- Purpose: earth the rim of a sheet-metal cage to the edge of a panel opening, and round the rim where modules are pushed in. One part covers the top and the upper half of both sides; a second, turned over, covers the rest. 100,000 a year.
- Datum: x from the sheet edge, y and z from the middle of the mouth.
- Cage outside: y = ±57.125, z = ±12.585; sheet 0.25.
- Panel opening: y = ±57.6, z = ±13.05; 0.8 to 2.6 thick, mid-plane at x = 5. It may sit 0.1 off centre.
- The rim may narrow the ports by 0.15 at most.
- Seven tabs, 2.2 long and 0.25 thick, rise through the roof at x = 11.3, at 14.25 pitch from y = 0, and can be folded over this part.
- The same tabs pass down through the floor. Folded over the second part, they lie on the host board, at z = -12.915, which starts behind the panel.
- Each side has a 1.5 square lance at x = 10.8, z = 6.5, free edge to the rear.
- Inside the mouth, separators reach the side walls between z = ±3.385. The dividers that carry the tabs are notched for the rim, 1.15 back from the sheet edge and 0.2 deep under the roof.
- It is pushed on from the front.

The gap to the panel is under 0.5, so the spring must be very thin. Phosphor bronze of 0.08 in spring temper, nickel plated, gives each finger 3 x 110,000 x (2.7 x 0.08³ / 12) x 0.25 / 3.1³ = 0.3 N in a centred opening. With the panel 0.1 off, the sink is at most 0.37 and the stress 1.5 x 110,000 x 0.08 x 0.37 / 3.1² = 510 MPa, of 690.

There are 32 fingers on top and three on each side, 2.7 wide at 3.1 pitch. They are fixed at the front and bowed 0.65, with the crest at x = 5.1, so the panel slides up a ramp. The slits have round ends.

The front edge is hemmed round the sheet on a 0.16 inside radius. It enters the port by just 0.15, and its tip closes on the wall.

Behind the fingers, a skirt has open slots for the folded tabs and a 1.7 window on each side for the lance. All of it comes from one progressive die.

The part in FreeCAD (millimetres):

```python
"""Spring strip. Half of the collar round the mouth; z = 0 is the middle of the mouth."""

import math

import FreeCAD as App
import Part
from FreeCAD import Vector

T, BEND_R = 0.25, 0.3
STRIP_T = 0.08  # of the spring strip: thicker, its hem would crack and its short fingers take a set
COLUMNS, PITCH = 8, 14.25
HEIGHT, STANDOFF = 25.5, STRIP_T + T  # over the board, on which the floor's front tabs lie
HALF_W = (COLUMNS * PITCH + T) / 2
MID = (STANDOFF + HEIGHT) / 2
COLUMN_Y = [(i - (COLUMNS - 1) / 2) * PITCH for i in range(COLUMNS)]
DIVIDER_Y = [y + PITCH / 2 for y in COLUMN_Y[:-1]]
PLAY = 0.05
ROOF_TABS = ((11.3, 2.2, 2.8), (33.6, 3.3, 4.1), (51.2, 3.3, 4.1))
TAB_SLOT_W = 1.0
WINDOW = 1.7
MITRE = 3.9
HEM_R, HEM_ANGLE, HEM_L, HEM_HALF, SKIRT_DROP = 2 * STRIP_T, 184, 0.9, 56.5, 1  # the hem's tip closes on the wall
SIDE_HEM_Z, SIDE_HEM_HALF = 7.8, 4.1
STRIP_L, SKIRT_X, SKIRT_Y = 9.7, 13.1, (51.7, 48.8)
FINGER_W, SLIT, FINGERS, FINGER_R, FINGER_CORNER = 2.7, 0.4, 4, 0.6, 0.4
FINGER_LINE = ((2.0, 0), (2.4, 0), (3.8, 0.45), (5.1, 0.65), (6.0, 0.5))
FINGER_WINDOW_X = 6.8
SIDE_FINGERS, SIDE_FINGER_Z, STRIP_CATCH_X = 3, 6.5, 10.8
FINGER_PITCH, FINGER_X = FINGER_W + SLIT, FINGER_LINE[0][0]


def side_place(s, z):
    """On the side wall at height z, with the local z outwards."""
    return App.Placement(Vector(0, s * HALF_W, z), App.Rotation(Vector(1, 0, 0), -s * 90))


FINGER_GROUPS = {
    FINGERS: [App.Placement(Vector(0, y, HEIGHT - MID), App.Rotation()) for y in COLUMN_Y],
    SIDE_FINGERS: [side_place(s, SIDE_FINGER_Z) for s in (-1, 1)],
}


def placed(shape, place):
    """A copy of the shape, moved by a placement."""
    moved = shape.copy()
    moved.Placement = place * moved.Placement
    return moved


def line(a, b):
    return Part.LineSegment(a, b).toShape()


def arc(a, b, c):
    return Part.Arc(a, b, c).toShape()


def extrude_both(edges, half):
    """A section on the XZ plane, extruded to both sides."""
    face = Part.Face(Part.Wire(edges))
    return face.translated(Vector(0, -half, 0)).extrude(Vector(0, 2 * half, 0))


def bent_section(points, thickness, radius):
    """The section of a bent sheet, from its middle line."""
    points = [Vector(x, 0, z) for x, z in points]
    along = [(b - a).normalize() for a, b in zip(points, points[1:])]
    normals = [Vector(-d.z, 0, d.x) for d in along]
    r = radius + thickness / 2

    # Points of the middle line with their normals; each bend has a start, a middle and an end
    middle_line = [(points[0], normals[0])]
    for p, d0, d1, n0, n1 in zip(points[1:], along, along[1:], normals, normals[1:]):
        half = d0.getAngle(d1) / 2
        setback = r * math.tan(half)
        rise = math.copysign(r * (1 / math.cos(half) - 1), -d0.cross(d1).y)
        n = (n0 + n1).normalize()
        middle_line += [(p - d0 * setback, n0), (p + n * rise, n), (p + d1 * setback, n1)]
    middle_line.append((points[-1], normals[-1]))

    upper = [p + n * (thickness / 2) for p, n in middle_line]
    lower = [p - n * (thickness / 2) for p, n in reversed(middle_line)]
    edges = []
    last = lower[-1]
    for face in (upper, lower):
        edges.append(line(last, face[0]))
        last = face[0]
        for start, middle, end in zip(face[1::3], face[2::3], face[3::3]):
            edges += [line(last, start), arc(start, middle, end)]
            last = end
        edges.append(line(last, face[-1]))
        last = face[-1]
    return edges


def hem(half):
    """A hem curled under the edge of a sheet that lies on z = 0."""

    def curl(r, angle):
        a = math.radians(angle)
        return Vector(-r * math.sin(a), 0, r * math.cos(a) - HEM_R)

    outer = HEM_R + STRIP_T
    a = math.radians(HEM_ANGLE - 180)
    tip = Vector(HEM_L * math.cos(a), 0, HEM_L * math.sin(a))
    outer_end, inner_end = curl(outer, HEM_ANGLE), curl(HEM_R, HEM_ANGLE)
    start, end = Vector(0, 0, STRIP_T), Vector(0, 0, 0)
    edges = [
        arc(start, curl(outer, HEM_ANGLE / 2), outer_end),
        line(outer_end, outer_end + tip),
        line(outer_end + tip, inner_end + tip),
        line(inner_end + tip, inner_end),
        arc(inner_end, curl(HEM_R, HEM_ANGLE / 2), end),
        line(end, start),
    ]
    return extrude_both(edges, half)


def finger_window(count):
    """The opening round a group of fingers, with round ends to the slits."""
    half = (count * FINGER_PITCH + SLIT) / 2
    first = last = Vector(FINGER_WINDOW_X, -half, 0)
    edges = []
    for i in range(count + 1):
        y = (i - count / 2) * FINGER_PITCH
        start, end = Vector(FINGER_X, y - SLIT / 2, 0), Vector(FINGER_X, y + SLIT / 2, 0)
        edges += [line(last, start), arc(start, Vector(FINGER_X - SLIT / 2, y, 0), end)]
        last = end
    corner = Vector(FINGER_WINDOW_X, half, 0)
    edges += [line(last, corner), line(corner, first)]
    return Part.Face(Part.Wire(edges)).extrude(Vector(0, 0, STRIP_T))


def rounded_box(half, z, radius):
    """A box from PLAY up to z, with its long upper edges along x rounded."""
    box = Part.makeBox(SKIRT_X, 2 * half, z - PLAY, Vector(0, -half, PLAY))
    edges = [e for e in box.Edges if e.CenterOfMass.z > z - 1e-3 and abs(e.CenterOfMass.y) > half - 1e-3]
    return box.makeFillet(radius, edges)


top = HEIGHT - MID
finger = extrude_both(
    bent_section([(x, z + STRIP_T / 2) for x, z in FINGER_LINE], STRIP_T, FINGER_R), FINGER_W / 2
)
tip_edges = [e for e in finger.Edges if abs(e.CenterOfMass.x - FINGER_LINE[-1][0]) < 1e-3]
finger = finger.makeFillet(FINGER_CORNER, tip_edges)

inside = rounded_box(HALF_W, top, BEND_R)
strip = rounded_box(HALF_W + STRIP_T, top + STRIP_T, BEND_R + STRIP_T).cut(inside)

# Skirt, with open slots for the front tabs
roof_z = top + STRIP_T
down = Vector(0, 0, -2 * (STRIP_T + BEND_R))
corner_points = [
    Vector(STRIP_L, SKIRT_Y[0], roof_z),
    Vector(SKIRT_X, SKIRT_Y[1], roof_z),
    Vector(SKIRT_X, 2 * HALF_W, roof_z),
    Vector(STRIP_L, 2 * HALF_W, roof_z),
]
corner = Part.Face(Part.makePolygon(corner_points + corner_points[:1])).extrude(down)

slot_r = TAB_SLOT_W / 2
slot_x = ROOF_TABS[0][0] - ROOF_TABS[0][2] / 2
a, b = Vector(SKIRT_X, -slot_r, roof_z), Vector(slot_x + slot_r, -slot_r, roof_z)
c, d = Vector(slot_x + slot_r, slot_r, roof_z), Vector(SKIRT_X, slot_r, roof_z)
slot_edges = [line(a, b), arc(b, Vector(slot_x, 0, roof_z), c), line(c, d), line(d, a)]
tab_slot = Part.Face(Part.Wire(slot_edges)).extrude(down)
tab_slots = [tab_slot.translated(Vector(0, y, 0)) for y in DIVIDER_Y]
strip = strip.cut([corner, corner.mirror(Vector(0, 0, 0), Vector(0, 1, 0))] + tab_slots)

# tapered side skirts with their catch windows
taper_points = [
    Vector(STRIP_L, 0, top),
    Vector(STRIP_L, 0, top - SKIRT_DROP),
    Vector(SKIRT_X, 0, top - SKIRT_DROP - MITRE),
    Vector(SKIRT_X, 0, top),
]
taper = extrude_both(Part.makePolygon(taper_points + taper_points[:1]).Edges, 2 * HALF_W)
catches = Part.makeBox(
    WINDOW,
    4 * HALF_W,
    WINDOW,
    Vector(STRIP_CATCH_X - WINDOW / 2, -2 * HALF_W, SIDE_FINGER_Z - WINDOW / 2),
)
strip = strip.cut(taper).cut(catches)

# Hems over the edges of the mouth
hems = [
    (App.Placement(Vector(0, 0, top), App.Rotation()), HEM_HALF),
    *[(side_place(s, SIDE_HEM_Z), SIDE_HEM_HALF) for s in (-1, 1)],
]
for place, half in hems:
    strip = strip.fuse(placed(hem(half), place))

# Fingers
for count, places in FINGER_GROUPS.items():
    window = finger_window(count)
    windows = [placed(window, place) for place in places]
    fingers = [
        placed(finger, place * App.Placement(Vector(0, (i - (count - 1) / 2) * FINGER_PITCH, 0), App.Rotation()))
        for place in places
        for i in range(count)
    ]
    strip = strip.cut(windows).fuse(fingers)

result = strip.removeSplitter()
Part.show(result)
```
